Design the end of a drive head that carries no bearing: it only ties floor, rails and sheet skin together. From outside, with x and height from the middle of the foot and depth from the inner face, the floor has M4 screws at x 0 and ±66 and dowels at ±33, all at depth 5. Two rails meet it at x ±86, height 161, with M4 threads. The skin fits round 186 x 167 mm and has M3 screws on top (x ±50, depth 5) and at the sides (heights 21 and 145, depth 10). Panel lips fill the lower corners beyond x ±74 up to height 4; 3 mm sponge cord seals the panels. Inside, a motor ends 1.8 mm short of this piece, and its lead comes straight out toward it at x -32, height 101. People carry the head, so weight counts. 30 a year.

With no bearing to hold, only the edges have work to do. So it is a frame: a 15 mm plate of 6061 with a window of 140 x 116 mm, which saves 0.65 kg.

The window also solves the motor's lead. There is only 1.8 mm between motor and plate, too little to bend wires, but the opening runs from 30 to 146 mm height and gives them the whole plate's depth.

What remains is 23 mm wide at the sides, 21 at the top and 30 at the foot, enough for the M3 and M4 threads in the edges and the sunk rail screws. Corners of 12 mm radius let a stout cutter clear the window quickly.

The lower corners are notched for the panel lips, and 2 mm steps along the sides take the sponge cord. The piece is milled, tapped in a jig and anodised.

The model, in FreeCAD:

```python
"""End frame."""

import FreeCAD as App
import Part
from FreeCAD import Vector

PITCH = {2: 0.4, 2.5: 0.45, 3: 0.5, 4: 0.7, 5: 0.8, 6: 1, 8: 1, 10: 1, 12: 1, 16: 1, 20: 1, 24: 1, 25: 1.5, 26: 1}
CLEAR = {2: 2.4, 2.5: 2.9, 3: 3.4, 4: 4.5, 5: 5.5, 6: 6.6}
HEAD_D = {2: 3.8, 2.5: 4.5, 3: 5.5, 4: 7, 5: 8.5, 6: 10}
SHEET = 2
DOWEL = 4
REAR = -112
FRONT = 78
HEAD_H = 169
HEAD_L = FRONT - REAR
WALL_T, RAIL, LIP = 15, 12, 21
WALL_X = HEAD_L / 2 - SHEET
WALL_H = HEAD_H - SHEET
EDGE = 12
WALL_SCREWS = (-66, 0, 66)
WALL_DOWELS = (-33, 33)
TOP_SCREWS = (-50, 50)
PANEL_EDGE, PANEL_HEIGHTS = 7, (21, 145)
CORD_STEP = 2
CORD_BEVEL = 3.5
LIP_NOTCH = 4.5
RAIL_SCREW = (-1, 0)
RAIL_ENDS = [(s * (WALL_X - RAIL / 2 + RAIL_SCREW[0]), WALL_H - RAIL / 2) for s in (-1, 1)]


def on(side, level, points):
    """Places on the face that looks toward side ("+X" ... "-Z"), each with the direction into the part;
    points give the two other coordinates in their order."""
    k, sign = "XYZ".index(side[1]), int(side[0] + "1")
    inward = Vector(*[-sign * (i == k) for i in range(3)])
    return [(Vector(*p[:k], level, *p[k:]), inward) for p in points]


def drill(shape, places, d, depth):
    return shape.cut([Part.makeCylinder(d / 2, depth, point, inward) for point, inward in places])


def tap(shape, places, m, depth):
    """A blind thread, drilled three pitches deeper."""
    shape = drill(shape, places, m, depth)
    return drill(shape, places, m - PITCH[m], depth + 3 * PITCH[m])


def counterbore(shape, places, m, sink, depth):
    shape = drill(shape, places, CLEAR[m], depth)
    return drill(shape, places, HEAD_D[m] + 1, sink)


def slab(xs, ys, zs):
    return Part.makeBox(xs[1] - xs[0], ys[1] - ys[0], zs[1] - zs[0], Vector(xs[0], ys[0], zs[0]))


WALL_LINE = WALL_T + SHEET - EDGE
WALL_EDGE_SCREWS = on("+Y", WALL_H, [(x, WALL_LINE) for x in TOP_SCREWS]) + [
    p for side, x in (("+X", WALL_X), ("-X", -WALL_X)) for p in on(side, x, [(y, WALL_T + SHEET - PANEL_EDGE) for y in PANEL_HEIGHTS])]


def wall_blank():
    """An end plate of the head, lying on its inner face, y upward; notched for the panels' lips"""
    notch_x = WALL_X - LIP + 1
    half = [(WALL_X - LIP - 1, 0), (notch_x, LIP_NOTCH), (WALL_X, LIP_NOTCH), (WALL_X, WALL_H - CORD_BEVEL), (WALL_X - CORD_BEVEL, WALL_H)]
    points = [Vector(x, y, 0) for x, y in half + [(-x, y) for x, y in half[::-1]]]
    wall = Part.Face(Part.makePolygon(points + points[:1])).extrude(Vector(0, 0, WALL_T))
    corners = [e for e in wall.Edges
               if abs(abs(e.CenterOfMass.x) - notch_x) < 0.01 and abs(e.CenterOfMass.y - LIP_NOTCH) < 0.01]
    wall = wall.makeFillet(5, corners)
    top = [e for e in wall.Edges
           if abs(e.CenterOfMass.y - WALL_H) < 0.01 and abs(e.CenterOfMass.z - WALL_T) < 0.01]
    wall = wall.makeChamfer(1.5, top)  # clears the cover's bend
    for x in (-WALL_X, WALL_X - CORD_STEP):  # steps for the cords
        wall = wall.cut(slab((x, x + CORD_STEP), (0, WALL_H), (WALL_T - CORD_STEP, WALL_T)))
    wall = counterbore(wall, on("+Z", WALL_T, RAIL_ENDS), 4, 7, WALL_T)
    wall = tap(wall, on("-Y", 0, [(x, WALL_LINE) for x in WALL_SCREWS]), 4, 9.5)
    wall = drill(wall, on("-Y", 0, [(x, WALL_LINE) for x in WALL_DOWELS]), DOWEL + 0.02, 6)
    return tap(wall, WALL_EDGE_SCREWS, 3, 7)


blank = wall_blank()
window = slab((-70, 70), (88 - 58, 88 + 58), (0, WALL_T))
window = window.makeFillet(12, [e for e in window.Edges if e.BoundBox.ZLength > WALL_T / 2])
frame = blank.cut(window).removeSplitter()

result = frame
Part.show(result)
```
